To wash the electrodes of a lab analyser, the user frees their cartridge from the open lid with one finger. This lever pushes the cartridge out far enough to grip.

Measured from the pivot, with the lever folded flat (mm):
- Pivot: a 3 mm pin through two lugs on the lid; the lugs are 21.4 wide over all, and a friction ring 1.55 thick belongs beside them.
- Cartridge: its rear edge stands 4.1 in front of the pivot, up to 13 above it. It must move 10 forward for a 90° turn, against 30 N.
- Finger: about 10 N should do; a rough user may pull with 50 N.
- Room: the lid's frame has a slot 28 wide for the lip, from 30.5 in front of the pivot to the frame's front edge at 42. Behind this slot the frame reaches down to 6.8 below the pivot, and the flat lever lies against it. Two slits, 27.2 wide over all and from 22.2 in front of the pivot to 8.3 behind it, let side edges and ears through. The tongue between them is as wide as the lugs; from 6 in front of the pivot it reaches down only to 5 below it, and it ends 3.6 behind the pivot. Behind it the slits join, which leaves room for the plate of the turned lever.
- Above: the seated cartridge's underside lies 1.9 below the pivot. A recess in it, 23.5 wide, lets a finger hook over the lip from above.
- Below, with the lid shut: the deck, 15 below the pivot. From 36 in front of the pivot it rises to a rim, 10.5 below.
- Salt buffer on the fingers.

Yearly need: 1,000. No press tools are available.

Buffer rules out plated steel, so the lever is 1.5 mm stainless 304, laser cut, bent on a brake and passivated.

The lip lies 33 mm in front of the pivot and the cams work 10 mm from it: 30 x 10/33 = 9 N at the finger. The cams are the tips of two upright ears, rounded to 4 mm. Their centres stand 10 mm above the pivot when flat, and 10 mm in front of it after a quarter turn, which is the travel wanted.

The ears' inner faces are 23 mm apart, room for the lugs and the squeezed ring. The plate's underside lies 8.3 mm below the pivot and so clears the deck by 6.7 mm; the lip ends 3 mm behind the rise to the deck's rim.

Both sides and the lip are turned up to 6.2 mm, for stiffness. That leaves 0.2 mm under the cartridge, so the lip may come out lower, but not higher. The finger pulls on the lip's cut upper edge, which the laser leaves sharp and which could cut a rough user: both corners of this edge are rounded to 0.5 mm before the lever is passivated. Between side edges and lip a flat strip 18.2 mm wide remains. At 50 N it sees 50 x 12/6.8 = 88 MPa, well below yield.

The model, in CadQuery:

```python
"""Release lever. The pivot lies LEVER_DROP above the origin; the tips of both ears push the cartridge."""

import math

import cadquery as cq

LEVER_W, LEVER_L, LEVER_T, LEVER_DROP, CAM_R, EJECT = 26, 33, 1.5, 8.3, 4, 10
LEVER_FLANGE, LEVER_RIM = 21, 6.2  # reach of the side edges in front of the pivot, and height of all turned-up edges
LIP_R = 0.5  # rounds both corners of the lip's cut upper edge, on which the finger pulls

ALONG_X = "YZ"  # spots are (y, z), depths are x
FRONT = "XZ"  # spots are (x, z), depths are -y


def bend(side, half, start, end, t, plane=FRONT):
    """A quarter bend that turns up at side * half, from start to end along the plane's normal."""
    x, z = side * (half - 2 * t), 2 * t  # centre of both arcs
    c = math.sqrt(0.5)
    return (
        cq.Workplane(plane)
        .workplane(offset=start)
        .moveTo(x, 0)
        .threePointArc((x + side * 2 * t * c, z - 2 * t * c), (side * half, z))
        .lineTo(side * (half - t), z)
        .threePointArc((x + side * t * c, z - t * c), (x, t))
        .close()
        .extrude(end - start)
    )


half, root = LEVER_W / 2, (-LEVER_FLANGE, 1.5)

plate = (
    cq.Workplane("XY")
    .polyline([
        (0, 2 * LEVER_T - LEVER_L),
        (half, 2 * LEVER_T - LEVER_L),
        (half, root[0] - 1.5),
        (half - 2.6 * LEVER_T, root[0] - 1.5),
        (half - 2.6 * LEVER_T, root[0]),
        (half - 2 * LEVER_T, root[0]),
        (half - 2 * LEVER_T, root[1]),
        (0, root[1]),
    ])
    .mirrorY()
    .extrude(LEVER_T)
)

lip = (
    cq.Workplane("XY", origin=(0, -LEVER_L, 2 * LEVER_T))
    .box(LEVER_W, LEVER_T, LEVER_RIM - 2 * LEVER_T, centered=(True, False, False))
    .faces(">Z")
    .edges("|X")
    .fillet(LIP_R)
)

lever = plate.union(bend(-1, LEVER_L, -half, half, LEVER_T, ALONG_X)).union(lip)

for side in (-1, 1):
    lever = lever.union(bend(side, half, -root[1], -root[0], LEVER_T))

for start in (half - LEVER_T, -half):
    ear = (
        cq.Workplane(ALONG_X)
        .workplane(offset=start)
        .moveTo(root[0], 2 * LEVER_T)
        .lineTo(root[1], 2 * LEVER_T)
        .lineTo(root[1], 3.4)
        .lineTo(CAM_R, 6.8)
        .lineTo(CAM_R, LEVER_DROP + EJECT)
        .threePointArc((0, LEVER_DROP + EJECT + CAM_R), (-CAM_R, LEVER_DROP + EJECT))
        .lineTo(-CAM_R, LEVER_RIM)
        .lineTo(root[0], LEVER_RIM)
        .close()
        .moveTo(0, LEVER_DROP)
        .circle(1.65)
        .extrude(LEVER_T)
    )
    lever = lever.union(ear)

result = lever
```
